- Carries condensing propane twice through a chiller's air-cooled fin block.
- The block: 91 aluminium fins between two steel end plates whose outer faces are 191 mm apart.
- Fins and plates have 8.2 mm holes. This part joins two holes 28 mm apart, centre to centre.
- It is pushed in from one side and must end up tight in every fin, for heat.
- At the open ends, 6 mm copper tubes are brazed in, 8 mm deep, clear of the end plate.
- On the closed side the case wall is 41 mm from the plate.
- Pressure up to 23 bar, with a factor of three wanted.
- 12,000 a year.

Heat has to cross from tube to fin, so the tube must be loose for threading and tight afterwards. I start with 8 × 1 mm copper, which slides through the holes, and expand it from inside to 8.2 mm once the fins are on. Copper conducts well, expands without cracking and brazes easily.

In fins punched at 8.2 mm, though, a tube of 8.2 mm only fills the holes, and nothing presses the fins onto the copper. Expanding it further, to 8.3 mm, would open the bore to about 6.4 mm and leave the 6 mm tubes 0.2 mm of gap all round, which is wide for brazing. So I ask the fins' designer to punch their holes at 8.1 mm; the end plates keep 8.2 mm. The 8 mm tube still slides through, and expanding it to 8.2 mm stretches each fin's hole by 0.1 mm, so that the fin grips.

The expanded bore is 6.25 mm, so it doubles as the socket for the 6 mm tubes and no separate fitting is needed.

The hole pitch sets a bend radius of 14 mm, 1.75 times the diameter, which a mandrel bender manages. The legs are 212 mm long: about 10 mm stands out at each end, room for the torch on one side and the bend on the other. Expansion stops 5 mm short of the bend.

The bend's outer wall thins to about 0.78 mm. At 23 bar it sees 2.3 × 6/(2 × 0.78) = 9 MPa, and 27 MPa at three times that, far below copper's strength.

The part in build123d (millimetres):

```python
"""Hairpin."""

from math import radians, tan
from build123d import *

TUBE = (8, 1)
EXPANDED_D, EXPANDED_BORE = 8.2, 6.25  # the hairpins, once laced and expanded; the fins must be punched at 8.1, so that they grip
TUBE_PITCH = 28
TUBE_X = 106
CUT = Mode.SUBTRACT
LOW = (Align.CENTER, Align.CENTER, Align.MIN)
X = Vector(1, 0, 0)
Z = Vector(0, 0, 1)


def rod(d, z0, z1, mode=Mode.ADD, draft=0):
    """A round from z0 to z1 that is d across at z0 and narrows from there by its draft."""
    with Locations(Plane((0, 0, z0), x_dir=X, z_dir=Z * (z1 - z0))):
        if draft:
            Cone(d / 2, d / 2 - abs(z1 - z0) * tan(radians(draft)), abs(z1 - z0), align=LOW, mode=mode)
        else:
            Cylinder(d / 2, abs(z1 - z0), align=LOW, mode=mode)


def tube(d, wall, path):
    with BuildPart() as bent:
        for wire in path:
            wound = wire.edges()[0].geom_type == GeomType.BSPLINE
            with BuildSketch(Plane(wire @ 0, z_dir=X if wound else wire % 0)):
                Circle(d / 2)
                if wall:
                    Circle(d / 2 - wall, mode=CUT)
            sweep(path=wire, is_frenet=wound)
    return bent.part


def u_run(leg):
    r = TUBE_PITCH / 2
    with BuildLine() as line:
        Line((0, -r), (leg, -r))
        CenterArc((leg, 0), r, -90, 180)
        Line((leg, r), (0, r))
    return [line.wire()]


HAIRPIN_RUN = u_run(2 * TUBE_X)

with BuildPart() as hairpin:
    add(tube(*TUBE, HAIRPIN_RUN))
    with Locations(Plane.YZ), GridLocations(TUBE_PITCH, 0, 2, 1):
        for d, mode in ((EXPANDED_D, Mode.ADD), (EXPANDED_BORE, CUT)):
            rod(d, 0, 2 * TUBE_X - 5, mode)

result = hairpin.part
```
